- Cushion between the tail end of a drone's battery cell and the wall of its case.
- The cell's end is 9 mm thick and 30 mm wide, with rounded corners; it is a soft foil pouch.
- The gap to the flat plastic wall is 0.7 mm when the case is closed.
- The cell weighs 38 g. It must not rattle in flight or hit the wall when the drone lands hard or is dropped in its parcel.
- The pad goes on the cell before the cell is laid into the case.
- 5 to 40 °C, warmer beside the cell; 50,000 a year.

A pouch must not be pressed at one point, so the pad covers nearly the whole end: 9 x 29 mm. It is 1 mm shorter than the cell is wide, so a slightly crooked pad still doesn't stick out and get caught in the case's joint. The corners have a 2 mm radius, which follows the pouch and keeps them from lifting.

I take foam 1 mm thick. In the 0.7 mm gap it is squeezed by 30 %, enough to hold the cell without play, while the rest of its thickness can still give in a drop.

It is cut flat from sheet with a simple knife die. Tape holds it on the cell's end during assembly, and afterwards the squeeze keeps it there.

The part in build123d (millimetres):

```python
"""Tail pad."""

from build123d import *

DRAFT = 1.0
ADD = Mode.ADD
CELL_T = 9
CELL_W = 30
END_PAD_T = 1
PAD_R = 2


def drafted(sketch, z0, z1, mode=ADD, taper=DRAFT):
    """Extrudes a plan from z0 to z1, where it is smaller by its draft."""
    with BuildPart() as feature:
        extrude(Pos(0, 0, z0) * sketch, z1 - z0, dir=(0, 0, 1))
        if taper:
            draft(feature.faces().filter_by(Plane.XY, reverse=True), Plane((0, 0, z0), z_dir=(0, 0, z1 - z0)), taper)
    add(feature.part, mode=mode)


def plan(points, r=0):
    with BuildSketch() as sketch:
        with BuildLine():
            Polyline(*points, close=True)
        make_face()
        if r:
            fillet(sketch.vertices(), r)
    return sketch.sketch


def oblong(x0, x1, y0, y1, r=0):
    return plan([(x0, y0), (x1, y0), (x1, y1), (x0, y1)], r)


def centred(w, h, r=0, x=0, y=0):
    return oblong(x - w / 2, x + w / 2, y - h / 2, y + h / 2, r)


with BuildPart() as pad:
    drafted(centred(CELL_T, CELL_W - 1, PAD_R), 0, END_PAD_T, taper=0)

result = pad.part
```
